A studio camera pedestal needs a guard round two diagonally opposite corners of its base, 160 a year, to hide the wheels and take knocks from shoes and scenery. Measured from the column's axis and the floor, the base plate's edge lies 383.7 mm out on both sides, from 131 to 150 mm high, with a corner of R 140; it has an M5 thread in its rear face at x = 200, z = 137. A bracket's outer face, also at x = 383.7, has a 6 mm hole at y = 163, z = 84. Flat panels end 143.6 mm from each centreline, and the plastic deck starts at z = 150.6, 382.5 mm out. The guard carries a bonded contact strip 28 mm high and 4 mm thick along its foot; with it, nothing may stand more than 395 mm out or lower than 20 mm.

The guard has to follow a rounded corner and lie flat on two faces at right angles. I cut it from 2.28 mm S235 sheet, roll the corner and powder coat it. A large rolled radius needs no tool of its own.

The outside stands at 386 mm, so the inner face lies on the plate's edge and the strip ends at 390. The outer radius is 140 mm, which leaves about 0.9 mm to the plate's corner, so the two straight legs seat first. Each leg ends at 144.4 mm, a 0.8 mm seam to the next panel.

It runs from 28 to 154 mm high, so its top edge laps the foot of the deck by 3.4 mm and hides the joint. A 5.5 mm hole takes an M5 screw into the plate. On the other leg a 5 mm hole takes a pressed-in stud, whose nut goes on from inside before the side panel closes the gap.

CAD program (CadQuery, mm):

```python
"""Corner skirt A. The rear right corner, or with hand = -1 its mirror image."""

import cadquery as cq

SKIRT_HALF, SKIRT_R, SKIRT_Z0, SKIRT_Z1, SKIRT_T = 386, 140, 28, 154, 2.28
SEAM, SEAM_GAP = 144, 0.8
SKIRT_SCREW_Z = 137
SKIRT_LOW_Z = 84
CORNER_SCREW = 200
CORNER_STUD = 163

hand = 1

start = SEAM + SEAM_GAP / 2
bend = SKIRT_HALF - SKIRT_R
inside = SKIRT_HALF - SKIRT_T

skirt = (
    cq.Workplane("XY", origin=(0, 0, SKIRT_Z0))
    .moveTo(SKIRT_HALF, start)
    .lineTo(SKIRT_HALF, bend)
    .tangentArcPoint((bend, SKIRT_HALF), relative=False)
    .lineTo(start, SKIRT_HALF)
    .lineTo(start, inside)
    .lineTo(bend, inside)
    .tangentArcPoint((inside, bend), relative=False)
    .lineTo(inside, start)
    .close()
    .extrude(SKIRT_Z1 - SKIRT_Z0)
)

screw_hole = cq.Workplane("XZ", origin=(CORNER_SCREW, SKIRT_HALF, SKIRT_SCREW_Z)).circle(5.5 / 2).extrude(4)
stud_hole = cq.Workplane("YZ", origin=(SKIRT_HALF, CORNER_STUD, SKIRT_LOW_Z)).circle(5 / 2).extrude(-4)
skirt = skirt.cut(screw_hole).cut(stud_hole)

if hand < 0:
    skirt = skirt.mirror("YZ")

result = skirt
```
